Design the wheel body for a small two-wheeled fighting toy; 400,000 are needed a year. Measured inward from the tyre's outer face, the tyre is 10.5 mm wide. It has a 1.4 mm lip at the front that closes in to 43 mm diameter, then a seat to be stretched over 46.4 mm at the front and 46.6 mm at the back, and a bead that hooks in behind 9.5 mm. The wheel is driven by a hexagonal shaft end, 5.6 mm across flats at its tip, 1.2 mm in, and 5.78 mm at its root, 10.5 mm in. The tip is cored for a 2.3 mm tapping screw with a 4.4 mm head. The stalled motor puts 0.15 N m into the wheel, which also carries up to 3 N of weight. The outside is in full view.

ABS moulds to a good visible surface and is stiff enough here. The hub is 9 mm across, with a hexagonal socket that keeps about 0.1 mm of play over its whole 9 mm depth, because it tapers with the shaft. At stall the shaft's six corners press square on the socket's flats, about 1.6 mm from the middle of each, and share about 150 / 1.6 = 94 N. That is 16 N each, which is little over that length.

A 1.5 mm floor closes the socket, and the screw clamps it against the shaft's tip. The screw's head sits in a well 7 mm wide at its mouth, below the surface of the dome.

The rim is a ring about 1.2 mm thick. Its front step stops the tyre's lip, and its back edge at 9.5 mm gives the bead something to hook behind. A 1.2 mm dome joins rim and hub and stands 5 mm proud of the tyre in the middle. A raised arc 2.2 mm wide runs half round it.

The part in CadQuery (millimetres):

```python
"""Wheel disc. z runs outward from the tyre's outer face, so the brief's depths are negative here."""

import math
import cadquery as cq

SKIN, WALL = 1.2, 1.5  # shells; walls that carry screws and pins
DRAFT, CORE_DRAFT, RIB_DRAFT = 1, 0.6, 0.55
CLEAR = 2.6
TYRE_WIDTH = 10.5
DISC_R, DISC_DOME = 21.5, 5
RIM_R, RIM_DEPTH = 23.3, 9.5
TYRE_LIP = 1.4
HUB_HEX, HUB_FLOOR = 5.6, -1.2
DISC_ARC_R, DISC_ARC_SPAN = 16, 180


def tan(angle):
    return math.tan(math.radians(angle))


def polar(r, angle, about=(0, 0)):
    return (about[0] + r * math.cos(math.radians(angle)), about[1] + r * math.sin(math.radians(angle)))


def top(z):
    return cq.Workplane("XY", origin=(0, 0, z))


def boss(z, d, height, draft):
    """A round boss of diameter d at z, narrowing by draft."""
    return cq.Solid.makeCone(
        d / 2,
        d / 2 - abs(height) * tan(draft),
        abs(height),
        cq.Vector(0, 0, z),
        cq.Vector(0, 0, math.copysign(1, height)),
    )


def disc_dome(inset=0, floor=-12):
    return (
        cq.Workplane("XZ")
        .moveTo(0, DISC_DOME + 0.15 - inset)
        .threePointArc((12, 3.2 - inset), (DISC_R - 1.3, -0.6 - inset))
        .lineTo(DISC_R - 1.3, floor)
        .lineTo(0, floor)
        .close()
        .revolve(360, (0, 0), (0, 1))
    )


room = disc_dome(SKIN).intersect(boss(-12, 2 * (DISC_R - 1.3) - 0.1, 20, CORE_DRAFT))

half, r = DISC_ARC_SPAN / 2, 2.2 / 2
streak = (
    cq.Workplane("XY")
    .moveTo(*polar(DISC_ARC_R + r, -half))
    .threePointArc(polar(DISC_ARC_R + r, 0), polar(DISC_ARC_R + r, half))
    .threePointArc(polar(r, half + 90, polar(DISC_ARC_R, half)), polar(DISC_ARC_R - r, half))
    .threePointArc(polar(DISC_ARC_R - r, 0), polar(DISC_ARC_R - r, -half))
    .threePointArc(polar(r, -half - 90, polar(DISC_ARC_R, -half)), polar(DISC_ARC_R + r, -half))
    .close()
    .extrude(DISC_DOME)
    .intersect(disc_dome(-0.4))
)

rim = (
    cq.Workplane("XZ")
    .moveTo(DISC_R - 1.3, 0)
    .lineTo(DISC_R - 0.4, 0)
    .tangentArcPoint((DISC_R, -0.4), relative=False)
    .lineTo(DISC_R, -TYRE_LIP)
    .lineTo(RIM_R - 0.1, -TYRE_LIP)
    .lineTo(RIM_R, -RIM_DEPTH)
    .lineTo(RIM_R - SKIN + 0.1, -RIM_DEPTH)
    .lineTo(RIM_R - SKIN - 0.1, -TYRE_LIP - SKIN)
    .lineTo(DISC_R - 2, -TYRE_LIP - SKIN)
    .lineTo(DISC_R - 2, -1)
    .close()
    .revolve(360, (0, 0), (0, 1))
)

hex_flats = HUB_HEX + 0.1
hex_pocket = (
    top(HUB_FLOOR - TYRE_WIDTH)
    .polygon(6, 2 * (hex_flats + 2 * TYRE_WIDTH * tan(RIB_DRAFT)) / math.sqrt(3))
    .workplane(offset=TYRE_WIDTH)
    .polygon(6, 2 * hex_flats / math.sqrt(3))
    .loft(ruled=True)
)

disc = (
    disc_dome(floor=-TYRE_LIP - SKIN)
    .union(rim)
    .union(streak)
    .cut(room)
    .union(boss(-TYRE_WIDTH + 0.3, 9, TYRE_WIDTH + 3.5, -DRAFT))  # hub
    .cut(boss(DISC_DOME + 1, 7, HUB_FLOOR + WALL - DISC_DOME - 1, 2))
    .cut(top(HUB_FLOOR).circle(CLEAR / 2).extrude(WALL))
    .cut(hex_pocket)
)

result = disc
```
